Two of these, one at each end, press on a row of three LR44 cells in a toy and pass up to 0.1 A to a soldered lead 0.8 mm thick. Take the inner top edge of the bay's end wall as datum. The wall is 1.1 mm thick with a rounded top, and the contact must stay on it without a fastener of its own while the upper shell holds it down. The end cell's face stands 1.6 mm from the wall, its axis 7.8 mm below the datum, and its smaller pole is 8.8 mm across. Cells vary, so the row may be up to 1.2 mm shorter, shared between both ends. They are pushed in from below, where a door closes the bay 13.8 mm down. The need is 200,000 a year.

Spring, conductor and clip can be one strip, so this is spring-hard phosphor bronze 0.2 mm thick and 4.5 mm wide, stamped and folded, then nickel plated for a clean contact.

The strip hooks over the wall's top and runs down its inner face. Near the bottom it folds back and rises as a leaf 6.9 mm long. The fold lies where the cells enter, so they meet a round bend and not a free end. It sits just above the door, to make the leaf below the contact point as long as possible, since the stress for a given travel falls with the square of its length.

The leaf touches about 2 mm above the cell's axis, well within the small pole. Its tip turns away by 35 degrees, so that the cell rubs on a bend and not on a cut edge.

The leaf leans 10.2 degrees toward the cells. At 1.2 degrees its bend would stand 1.6 mm from the wall, where it would only touch the longest row and miss the shortest by 0.6 mm at each end. With 9 degrees more, its bend stands 2.7 mm from the wall when free, and is pressed back 1.1 mm by the longest row and still 0.5 mm by the shortest. The opening in the bay's roof is 2 mm wide, so the leaf is also pressed back 0.7 mm as the contact goes in, and springs out below.

If the leaf were rooted rigidly at the fold, 1.1 mm would stress it by about 750 MPa. But the fold bends with it, and so does the lower part of the back, which can lift off the wall. That about halves the stress, which spring-hard strip bears and soft strip wouldn't.

A 0.5 mm slit parts the hook from a solder lug, 2.2 mm wide with a 1.2 mm hole, which stands up free of the plastic wall.

The part in OpenSCAD (millimetres):

```openscad
// Cell contact.
// It hooks over the bay's end wall, and its solder lug stands beside the hook. Its back lies on the wall, and folds up into a leaf that presses the cells toward -x. The leaf is drawn free, as it is formed, with its preload.

$fn = 96;
eps = 0.01;

cell_h = 5.4;
bay_x = 9.7;
bay_wall = 1.1;
contact_t = 0.2;
contact_w = 4.5;
contact_r = 0.4;
contact_hook = 1.2;
// the solder lug stands free above the bay
contact_lug_w = 2.2;
contact_lug_h = 3;
contact_slit = 0.5;
contact_hole_d = 1.2;
contact_hole_at = 1.9;
contact_back = 12.3;
contact_fold = 0.25;
contact_leaf = 6.9;
contact_tip = 0.9;
// degrees; the preload is 1.1 mm a leaf, and takes up a row that is up to 1.2 shorter
contact_flare = 35;
contact_preload = 9;

fold_x = bay_x - 2 * (contact_r + contact_t) - contact_fold;
contact_lean = asin((fold_x - 1.5 * cell_h) / contact_leaf);
contact_legs = [contact_hook, bay_wall - 2 * contact_r, contact_back, contact_fold, contact_leaf, contact_tip]; // the straights, from the hook on
contact_bends = [90, 90, -90, contact_lean + contact_preload - 90, -contact_flare]; // contact_lean is where the longest row holds the leaf

// A station on the face of the sheet is [point, heading].
function left(heading) = [-sin(heading), cos(heading)];

function straight(from, length) =
    [from[0] + length * [cos(from[1]), sin(from[1])], from[1]];

function bend(from, angle) =
    let (
        r = sign(angle) * (contact_r + (angle < 0 ? contact_t : 0)),
        steps = ceil($fn * abs(angle) / 360)
    )
    [for (i = [0 : steps])
        let (heading = from[1] + angle * i / steps)
        [from[0] + r * (left(from[1]) - left(heading)), heading]];

function face(from, i = 0) =
    let (end = straight(from, contact_legs[i]))
    i == len(contact_bends)
        ? [end]
        : let (arc = bend(end, contact_bends[i]))
          concat(arc, face(arc[len(arc) - 1], i + 1));

module profile() {
    start = [[bay_wall, -contact_r - contact_hook], 90];
    stations = concat([start], face(start));
    polygon(concat(
        [for (s = stations) s[0]],
        [for (i = [len(stations) - 1 : -1 : 0])
            stations[i][0] - contact_t * left(stations[i][1])]
    ));
}

module contact() {
    edge = -contact_w / 2;
    root = -contact_r - contact_slit;

    difference() {
        union() {
            difference() {
                rotate([90, 0, 0])
                    linear_extrude(contact_w, center = true)
                        profile();

                // room for the lug and its slit
                translate([-1, edge - 1, root])
                    cube([3, 1 + contact_lug_w + contact_slit, 1 - root]);
                // the hook, beside the lug
                translate([bay_wall / 2, edge - 1, root - contact_hook])
                    cube([2 - bay_wall / 2, 1 + contact_lug_w + contact_slit, 1 - root + contact_hook]);
            }
            // solder lug
            translate([-contact_t, edge, root - eps])
                cube([contact_t, contact_lug_w, contact_lug_h - root + eps]);
        }
        // wire hole
        translate([-0.5, edge + contact_lug_w / 2, contact_hole_at])
            rotate([0, 90, 0])
                cylinder(d = contact_hole_d, h = 1);
    }
}

contact();
```
